This housing tilts the tool flange between the forearm's prongs. Datum: where the tilt axis (x) meets the flange axis, which points forward. Sizes in mm.

- Prong faces: x −59 and +61.
- Reducer: seat at x −46, flange 90, body 70 reaching 12 further in, twelve M3 on 80.
- Stub shaft: face at x 57.5, spigot 36, four M3 on 43.
- Flange bearing: 100 outside, 66 to 79 forward. Its clamp ring seats at 82, with M4 at ±50, ±50.
- Ring gear: 77.6 across, 52 to 60 forward; seal 63 × 5 behind it, from 45.
- Pinion sleeve: 20 across, 22 to 51 forward, at x 44.8, 0.2 up. It is turned and locked from the +x side. Bevel gears meet behind it.
- Gauge for the tilt's zero: two M4 at x 50.5, 36 in front of and behind the tilt axis, on a face 45 up.

A 45 mm cable runs through the middle. The two gear rooms are greased separately. Torque is 39 N m at peak. Keep it light. 1,500 a year.

Two crossing axes, two gear rooms and a cable hole have to sit in one stiff, light piece between the prongs. I make it a sand casting in A356, parted through both axes, with a core in the nose and one in each cheek. It is then bored from the nose and from both cheeks.

Left bare, the four bosses behind the clamp ring's M4 threads would overhang the nose's sloping corners by about 5 mm, and the pattern couldn't leave the sand. So I fill the space under each boss down to the parting, over its full 13 mm width and 7 mm length, with 1.1° of draft. The four fills add about 2 g together.

A cast face is too rough for the zero gauge: 0.5 mm of error over the 72 mm between its threads turns the tilt's zero by 0.4°. So the pattern carries 3 mm more there, and the face is milled to 45 up before its threads are cut.

The body is 115 mm wide, which leaves 1.5 mm to one prong and 3.5 mm to the other. The nose has 7.4 mm of wall beside the 100 mm bearing, but only about 2.4 mm where the pinion sleeve's way in cuts past it. Its cheeks stand 54 mm apart, so the cable has 4.5 mm at each side, and the hole in the nose's rear wall is 57 mm.

The reducer's twelve screws share the peak torque: 39 N m / 40 mm / 12 = 81 N each, little for M3 in aluminium.

Two M3 set screws from the +x face bear on the pinion sleeve, to turn and lock it. Four M10 × 1 ports give each gear room an inlet and a vent.

The model, in build123d:

```python
"""Wrist body. The origin is the brief's datum; forward is -y and up is +z."""

import math
from functools import cache
from typing import NamedTuple
from build123d import *

STOCK = 3  # left on castings wherever they are machined
DRAFT, CORE_DRAFT = 1.1, 1.5  # degrees on outside walls, and in pockets and cored rooms
PLAY = 0.04
METRIC = {3: (0.5, 5.5, 2.5, 3.4), 4: (0.7, 7, 3, 4.5), 5: (0.8, 8.5, 4, 5.5), 6: (1, 10, 5, 6.6), 8: (1.25, 13, 6, 9), 10: (1.5, 16, 8, 11)}
DRILL_POINT = 140


def sign(way):
    return -1 if way[0] == "-" else 1


def point(axis, level, spot=(0, 0)):
    u, v = spot
    return Vector({"X": (level, u, v), "Y": (u, level, v), "Z": (u, v, level)}[axis[-1]])


def heading(way):
    return point(way, sign(way))


def plane(axis, level):
    return {"X": Plane.YZ.offset(level), "Y": Plane.XZ.offset(-level), "Z": Plane.XY.offset(level)}[axis[-1]]


def facing(way, level, spot=(0, 0), toward=(1, 0)):
    """A place whose z points along way."""
    return Location(Plane(point(way, level, spot), x_dir=point(way, 0, toward), z_dir=heading(way)))


def polar(r, angle, at=(0, 0)):
    return at[0] + r * math.cos(math.radians(angle)), at[1] + r * math.sin(math.radians(angle))


def bolt_circle(pcd, n, start=0.0, at=(0, 0)):
    return [polar(pcd / 2, start + 360 * k / n, at) for k in range(n)]


def corners(du, dv, at=(0, 0)):
    return [(at[0] + a * du, at[1] + b * dv) for a, b in ((1, 1), (-1, 1), (-1, -1), (1, -1))]


def oblong(u0, u1, v0, v1, r=0):
    return [(u0, v0, r), (u1, v0, r), (u1, v1, r), (u0, v1, r)]


def outline(rim, grow=0.0):
    """A face through corners (u, v) or (u, v, radius), listed anticlockwise; grow offsets it."""
    pts, ends = [Vector(*c[:2]) for c in rim], []
    for k, c in enumerate(rim):
        a, b = (pts[k] - pts[k - 1]).normalized(), (pts[(k + 1) % len(pts)] - pts[k]).normalized()
        turn = math.atan2(a.cross(b).Z, a.dot(b))
        out = Vector(a.Y + b.Y, -a.X - b.X).normalized()
        p = pts[k] + out * (grow / math.cos(turn / 2))
        r = max(c[2] + math.copysign(1, turn) * grow, 1) if len(c) > 2 and c[2] else 0
        run = r * abs(math.tan(turn / 2))
        ends.append((p - a * run, p - out * math.copysign(r / math.cos(turn / 2) - r, turn), p + b * run))
    edges = []
    for k, (start, middle, end) in enumerate(ends):
        if (end - start).length > 1e-6:
            edges.append(Edge.make_three_point_arc(start, middle, end))
        if (ends[(k + 1) % len(ends)][0] - end).length > 1e-6:
            edges.append(Edge.make_line(end, ends[(k + 1) % len(ends)][0]))
    return Face(Wire(edges))


def prism(axis, rim, a, b, mode=Mode.ADD, grow=0.0, draft=0.0, edge=0.0):
    """Extrudes an outline along an axis from a to b, narrowing by draft; edge rounds the end at b."""
    face = plane(axis, a) * outline(rim, grow)
    with BuildPart() as lump:
        if draft:
            loft([face, plane(axis, b) * outline(rim, grow - flare(b - a, draft))], ruled=True)
        else:
            extrude(face, abs(b - a), dir=point(axis, b - a).normalized())
        if edge:
            fillet(lump.edges().group_by(Axis((0, 0, 0), point(axis, b - a)))[-1], edge)
    add(lump.part, mode=mode)


def flare(length, draft=DRAFT):
    return abs(length) * math.tan(math.radians(draft))


def tapered(axis, rim, root, tip, mode=Mode.ADD, grow=0.0, draft=DRAFT, edge=0.0):
    """Extrudes an outline that holds at the tip and widens by draft toward the root."""
    prism(axis, rim, root, tip, mode, grow + flare(tip - root, draft), draft, edge)


def parted(axis, rim, a, parting, b, mode=Mode.ADD, grow=0.0, draft=DRAFT, edge=0.0):
    """Extrudes an outline from a parting to a and to b, narrowing by draft both ways; edge rounds both ends."""
    with BuildPart() as lump:
        loft([plane(axis, level) * outline(rim, grow - flare(level - parting, draft)) for level in (a, parting, b)], ruled=True)
        if edge:
            ends = lump.edges().group_by(Axis((0, 0, 0), point(axis, 1)))
            fillet(ends[0] + ends[-1], edge)
    add(lump.part, mode=mode)


def post(size, r, mode=Mode.ADD, draft=DRAFT):
    """A drafted block along z. size: x0, x1, y0, y1 at its tip, then the levels of root and tip."""
    tapered("Z", oblong(*size[:4], r), *size[4:], mode, draft=draft)


def turned(axis, profile, spots=((0, 0),), mode=Mode.ADD):
    """Revolves (diameter, level) or (diameter, level, corner radius) about an axis through each spot."""
    rim = [(p[0] / 2, *p[1:]) for p in profile]
    if sum(a[0] * b[1] - a[1] * b[0] for a, b in zip(rim, rim[1:] + rim[:1])) < 0:
        rim.reverse()
    with BuildPart() as lump:
        revolve(Plane.XZ * outline(rim), Axis.Z)
    add([lump.part.moved(facing("+" + axis[-1], 0, spot, polar(1, 17))) for spot in spots], mode=mode)


def rod(axis, d, a, b, spots=((0, 0),), mode=Mode.ADD, draft=0.0):
    turned(axis, [(0, a), (d, a), (d - 2 * flare(b - a, draft), b), (0, b)], spots, mode)


class Seat(NamedTuple):
    """A round face or bore with its floor at level. inner: the hole already in the floor. lead: chamfer at the mouth of a fit."""
    way: str
    level: float
    d: float
    depth: float
    at: tuple = (0, 0)
    inner: float = 0
    lead: float = 0

    def cut(self):
        top, s = self.level + sign(self.way) * self.depth, sign(self.way)
        mouth = [(self.d, top - s * self.lead), (self.d + 2 * self.lead, top)] if self.lead else [(self.d, top)]
        turned(self.way, [(0, self.level), (self.d, self.level), *mouth, (0, top)], [self.at], Mode.SUBTRACT)


class Flat(NamedTuple):
    """A milled face at level, within (u0, u1, v0, v1), with corners of radius r."""
    way: str
    level: float
    within: tuple
    r: float
    depth: float = STOCK + 1

    def cut(self):
        prism(self.way, oblong(*self.within, self.r), self.level, self.level + sign(self.way) * self.depth, Mode.SUBTRACT)


class Holes(NamedTuple):
    """Holes that start at level: "drill", "ream", "tap" (depth of thread), "sink" (flat floor) or "notch" (flat floor, open to one side)."""
    way: str
    level: float
    spots: list
    d: float
    depth: float
    kind: str = "drill"
    fine: float = 0

    @property
    def pitch(self):
        return self.fine or METRIC[self.d][0]

    @property
    def pilot(self):
        """Diameter and full depth of the drill."""
        if self.kind == "tap":
            return round(self.d - self.pitch + 0.001, 1), self.depth + 2 * self.pitch
        return (round(self.d) - 0.2, self.depth + 1) if self.kind == "ream" else (self.d, self.depth)

    @property
    def profile(self):
        d, depth = self.pilot
        tip = 0 if self.kind in ("sink", "notch") or d > 25 else d / 2 / math.tan(math.radians(DRILL_POINT / 2))
        steps = dict.fromkeys([(0, 0), (self.d, 0), (self.d, self.depth), (d, self.depth), (d, depth), (0, depth + tip)])
        return [(across, self.level - sign(self.way) * down) for across, down in steps]

    def cut(self):
        turned(self.way, self.profile, self.spots, Mode.SUBTRACT)

    def threads(self):
        return [{"male": False, "d": self.d, "pitch": self.pitch, "from": tuple(point(self.way, self.level, s)), "to": tuple(point(self.way, self.level - sign(self.way) * self.depth, s))} for s in self.spots]


class Screws(NamedTuple):
    """A set of socket screws, heads toward way. level: the face of the tapped piece; grip: from there to the heads, or to their washers."""
    way: str
    level: float
    spots: list
    m: int
    length: float
    grip: float
    washer: float = 0

    @property
    def head(self):
        return self.level + sign(self.way) * self.grip

    @property
    def back(self):
        return ("+" if sign(self.way) < 0 else "-") + self.way[-1]

    def tapped(self):
        return Holes(self.way, self.level, self.spots, self.m, self.length - self.grip - self.washer + 2 * METRIC[self.m][0], "tap")

    def tapped_through(self, wall, behind=False):
        return Holes(self.back if behind else self.way, self.level - sign(self.way) * wall * behind, self.spots, self.m, wall + 2.5 * METRIC[self.m][0], "tap")

    def cleared(self, behind=False):
        return Holes(self.back if behind else self.way, self.level if behind else self.head, self.spots, METRIC[self.m][3], self.grip + 0.5)

    def sunk(self, d, depth):
        return Holes(self.way, self.head + sign(self.way) * depth, self.spots, d, depth, "sink")

    def places(self):
        return [facing(self.way, self.head + sign(self.way) * self.washer, spot) for spot in self.spots]


def machine(*features):
    for feature in features:
        feature.cut()


def core_out(features, mode=Mode.SUBTRACT):
    """Cast bores: each seat less its stock."""
    for seat in features:
        if isinstance(seat, Seat) and seat.depth > 2 * STOCK and seat.d > 30:
            s = sign(seat.way)
            floor = seat.level - s * 2 * STOCK if seat.inner >= seat.d else seat.level + s * STOCK
            rod(seat.way, seat.d - 2 * STOCK, seat.level + s * (seat.depth + 2 * STOCK + 2), floor, [seat.at], mode, draft=CORE_DRAFT)


GREASE_M = 10
GREASE_PITCH = 1
GAP = 59
WRIST_HALF, CHEEK_IN, FAR_CHEEK_D = 57.5, 28, 104
FAR_CHEEK = [(-50, -46), (0, -47), (0, 47), (-50, 46)]
NEAR_CHEEK = [(-50, -44), (-8, -41, 14), (31, -22, 20), (31.5, 0), (31, 22, 20), (-8, 41, 14), (-50, 44)]
MARK_PAD = [(-50, -30), (20, -30, 14), (48, -2, 4), (48.1, 0), (47.2, 45 + STOCK, 4), (-50, 45 + STOCK)]  # carries the zero gauge, on a face that is milled
WRIST_MARK = Holes("+Z", 45, [(50.5, -36), (50.5, 36)], 4, 6, "tap")  # for the gauge that finds the tilt's zero
NOSE_SIDE = [(WRIST_HALF - 0.9, -38, 6), (WRIST_HALF - 0.1, 0), (WRIST_HALF - 0.9, 38, 6), (38, 58, 6)]
NOSE = [(s * x, s * z, *r) for s in (1, -1) for x, z, *r in (*NOSE_SIDE, (-38, 58, 6))]
NOSE_RIM, NOSE_Y, NOSE_LIP, NOSE_PAD = oblong(-WRIST_HALF, WRIST_HALF, -58, 58, 9), (-82, -43), -73, (-22, 22, -80, -45, 50, 62)
J5_SEAT_X = -GAP + 13
J5_WAVE = dict(od=90, flange=7, body=70, rear=12, out_d=58, out_z=13, in_d=26)
J5_CASE = Screws("-X", J5_SEAT_X, bolt_circle(80, 12), 3, 12, J5_WAVE["flange"])
MODULE = 0.8
PINION_TEETH = 17
GEAR_TEETH = 95
OFFSET = MODULE * (PINION_TEETH + GEAR_TEETH) / 2
PINION_BEARINGS_Z = (22, 46)
SLEEVE_OD = 20
SLEEVE_OFF = (0, 0.2)
SLEEVE_Z = (22, 51)
SLEEVE_SCREWS = Holes("+X", WRIST_HALF, [(-41.7, z) for z in (-4.5, 4.5)], 3, 6.5, "tap")
WRIST_GREASE = [Holes(way, level, [at], GREASE_M, depth, "tap", GREASE_PITCH) for way, level, at, depth in (("-Z", -42, (39, -11), 36), ("+Y", 31.5, (39, 9), 19), ("-Z", -58, (20, -58), 22), ("-X", -WRIST_HALF, (-58, 20), 22))]
TRUNNION_SCREWS = Screws("+X", WRIST_HALF, [polar(21.5, a) for a in (50, 130, 230, 310)], 3, 16, 10.5)
J6_BEARING_OD = 100
J6_BEARING_Z = 66
GEAR_SEAL = (55, 63, 5)
SEAL_RING_SCREWS = Screws("-Y", NOSE_Y[0], corners(50, 50), 4, 20, 11)
WRIST_CUTS = [
    Flat("-Y", NOSE_Y[0], (-84, 84, -84, 88), 25), Seat("-Y", -J6_BEARING_Z, J6_BEARING_OD, -NOSE_Y[0] - J6_BEARING_Z, inner=74, lead=0.5),
    Seat("-Y", -50, 88, 16, inner=48), Seat("-Y", -45, GEAR_SEAL[1], 5, inner=48), Seat("-Y", -41, 57, 4, inner=57),
    Holes("-Y", NOSE_Y[0], [(OFFSET, SLEEVE_OFF[1])], SLEEVE_OD + 0.5, 31, "sink"), Seat("-Y", -SLEEVE_Z[0], SLEEVE_OD, SLEEVE_Z[1] - SLEEVE_Z[0], (OFFSET, SLEEVE_OFF[1])),
    Holes("-Y", -PINION_BEARINGS_Z[0], [(OFFSET, 0)], 13.5, 9, "sink"), SEAL_RING_SCREWS.tapped(),
    Flat("+X", WRIST_HALF, (-110, 58, -86, 88), 25, STOCK + 1.3), Seat("+X", CHEEK_IN + 3, 36, WRIST_HALF - CHEEK_IN - 3, lead=0.5), TRUNNION_SCREWS.tapped(), SLEEVE_SCREWS,
    Flat("-X", -WRIST_HALF, (-110, 78, -86, 88), 25, STOCK + 1.3), Seat("-X", J5_SEAT_X, J5_WAVE["od"] + 1, WRIST_HALF + J5_SEAT_X, inner=62),
    Seat("-X", J5_SEAT_X + 13, J5_WAVE["body"] + PLAY, 13, lead=0.5), J5_CASE.tapped(),
    Flat("+Z", 45, (36, 64, -41.5, 60), 6)]  # the zero gauge's face


@cache
def wrist_casting():
    """The mould is parted at z = 0, through both axes."""
    def draw(x0, x1, y1=99):
        parted("Z", oblong(x0, x1, -99, y1), -70, 0, 70, Mode.INTERSECT, grow=1)

    cheek = WRIST_HALF + STOCK
    with BuildPart() as nose:
        prism("Y", NOSE, NOSE_Y[0] - STOCK, NOSE_Y[1] + 1.5, edge=4)
        draw(-99, 99, NOSE_Y[1])
    with BuildPart() as far:
        turned("X", [(0, -cheek - 2), (FAR_CHEEK_D, -cheek - 2), (FAR_CHEEK_D, -44, 2), (98, -41), (98, 1.5 - CHEEK_IN, 4), (0, 1.5 - CHEEK_IN)])
        prism("X", FAR_CHEEK, -cheek - 2, 1.5 - CHEEK_IN)
        draw(-cheek, -CHEEK_IN)
    with BuildPart() as near:
        prism("X", NEAR_CHEEK, cheek + 2, CHEEK_IN - 1.5, edge=4)
        draw(CHEEK_IN, cheek)
    with BuildPart() as pad:
        prism("X", MARK_PAD, 43, WRIST_HALF)
        draw(45, WRIST_HALF - 2)
    with BuildPart() as wrist:
        add([nose.part, far.part, near.part, pad.part])
        prism("Y", NOSE_RIM, NOSE_Y[0] - STOCK, NOSE_LIP)
        rod("Y", 13, NOSE_LIP - 1, NOSE_LIP + 7, SEAL_RING_SCREWS.spots)
        for x, z in SEAL_RING_SCREWS.spots:  # fills from just past each boss's middle down to the parting, so that no sand is caught under it
            post((x - 6.5, x + 6.5, NOSE_LIP - 1, NOSE_LIP + 7, 0, 1.01 * z), 0)
        post(NOSE_PAD, 2)
        rod("Y", 51, -60, -41, mode=Mode.SUBTRACT)
        core_out(WRIST_CUTS)
    return wrist.part


with BuildPart() as wrist:
    add(wrist_casting())
    machine(*WRIST_CUTS, *WRIST_GREASE, WRIST_MARK)

result = wrist.part
```
